Two of these lugs, on opposite sides of a damper's body tube, hold up the collar that sets the spring preload. The tube is 32 mm outside with a 1.5 mm wall, and oil runs behind it. The collar has a 32.5 mm bore and a 2.5 mm wall. Its lower edge has notches with tops of 3.5 mm radius and flanks at 35°, and the lug must sit in any of them and slide up the flanks when the collar is turned. Taking the lug's centre as datum, the notch rests on it 9 mm higher up the tube. Each lug carries 3,000 N down along the tube, in mud and water. The yearly need is 200,000.

The notch gives the plan shape: an oblong 6.5 mm wide, whose 3.25 mm end radius fits the 3.5 mm notch, and 18 mm long. It is blanked from 4 mm S355 sheet and curved to the tube. Once welded down it reaches 20 mm from the axis. The collar's wall ends at 18.75 mm, so it bears over its full thickness.

Projection welding puts little heat into the thin oil-backed wall. Two dimples, 3 mm across and 1.4 mm deep, are coined in the outer face. Each pushes about 10 mm³ of steel through to the back as a projection 4.5 mm wide and 0.8 mm high, and only these touch the tube before welding. They melt to nuggets of about 5.5 mm: 3,000 N / 47.5 mm² = 63 MPa. Set 10 mm apart along the tube, they also resist the tipping from the offset load.

The model, in CadQuery:

```python
"""Cam lug. Lies along y, curved to the tube; z points away from the tube, which only the two weld projections touch."""

import cadquery as cq

TUBE_D = 32
LUG_L = 18
LUG_W = 6.5
LUG_T = 4
DIMPLE_D, DIMPLE_DEPTH, DIMPLE_PITCH = 3, 1.4, 10
PIP_D, PIP_TIP, PIP_H = 4.5, 3.5, 0.8


def lug_projections():
    cone = cq.Solid.makeCone(PIP_TIP - PIP_D / 2, PIP_D / 2, 2 * PIP_H)
    tube = (
        cq.Workplane("XZ", origin=(0, 0, -TUBE_D / 2))
        .circle(TUBE_D / 2)
        .extrude(LUG_L, both=True)
    )
    return (
        cq.Workplane("XY", origin=(0, 0, -PIP_H))
        .rarray(1, DIMPLE_PITCH, 1, 2)
        .eachpoint(lambda loc: cone.moved(loc))
        .cut(tube)
    )


outline = (
    cq.Workplane("XY")
    .slot2D(LUG_L, LUG_W, 90)
    .extrude(2 * LUG_T, both=True)
)

lug = (
    cq.Workplane("XZ", origin=(0, 0, -TUBE_D / 2))
    .circle(TUBE_D / 2 + PIP_H + LUG_T)
    .circle(TUBE_D / 2 + PIP_H)
    .extrude(LUG_L, both=True)
    .intersect(outline)
    .union(lug_projections())
    .copyWorkplane(cq.Workplane("XY", origin=(0, 0, PIP_H + LUG_T)))
    .rarray(1, DIMPLE_PITCH, 1, 2)
    .hole(DIMPLE_D, DIMPLE_DEPTH)
)

result = lug
```
